Technicians plug into a robot's computer through an opening in its rear panel. Between visits the opening needs a cover that also lets the heat out, since there is no fan.

Positions are from the opening's centre, x across and z up.

- Opening: 166 × 62 mm in flat steel sheet.
- Threads in the panel: six M3, at x −89, 0 and 89, z ±38.
- The computer gives off up to 25 W and stands behind, from z −49 to −5.
- Free air area: at least 1,000 mm².
- Nothing thicker than 4 mm may get in.
- It must stand out from the panel by less than 4 mm, screw heads included, because charging contacts below it must touch first.
- 500 a year, in the body's white.

A flat plate is enough, and 1.2 mm DC01 with M3 button heads stands out only 2.85 mm. It measures 190 × 88 mm, which leaves 6 mm from the screws' centres to the edge, and its corners are rounded to 4 mm.

The air goes through round holes of 3 mm, small enough to keep out what must not enter. Thirty-three columns by five rows make 165 holes, or 1,166 mm². They lie from z −30.5 to −9.5, level with the computer and just inside the opening's straight edges. At a pitch of 5 by 4.5 mm, at least 1.5 mm of steel stays between neighbours.

Outline, screw holes and vents all come from one laser program, with no tool to pay for. Powder coat finishes it.

CAD program (FreeCAD, mm):

```python
"""Hatch, drawn flat about the opening's centre: y here is the brief's z, and z = 0 lies against the panel's outer face."""

import FreeCAD as App
import Part
from FreeCAD import Vector

SKIN = 1.2
HATCH = (190, 88)
HATCH_SCREWS = [(x, z) for x in (-89, 0, 89) for z in (-38, 38)]
VENT_D, VENT_PITCH, VENT_COUNT, VENT_Z = 3, (5, 4.5), (33, 5), -20
CLEAR = {3: 3.4, 4: 4.5, 5: 5.5, 6: 6.6, 8: 8.5}

hatch = Part.makeBox(HATCH[0], HATCH[1], SKIN, Vector(-HATCH[0] / 2, -HATCH[1] / 2, 0))
corners = [e for e in hatch.Edges if e.BoundBox.ZLength > SKIN / 2]
hatch = hatch.makeFillet(4, corners)

holes = [Part.makeCylinder(CLEAR[3] / 2, SKIN + 2, Vector(x, z, -1)) for x, z in HATCH_SCREWS]
for i in range(VENT_COUNT[0]):
    for j in range(VENT_COUNT[1]):
        x = (i - (VENT_COUNT[0] - 1) / 2) * VENT_PITCH[0]
        z = VENT_Z + (j - (VENT_COUNT[1] - 1) / 2) * VENT_PITCH[1]
        holes.append(Part.makeCylinder(VENT_D / 2, SKIN + 2, Vector(x, z, -1)))

result = hatch.cut(holes)
Part.show(result)
```
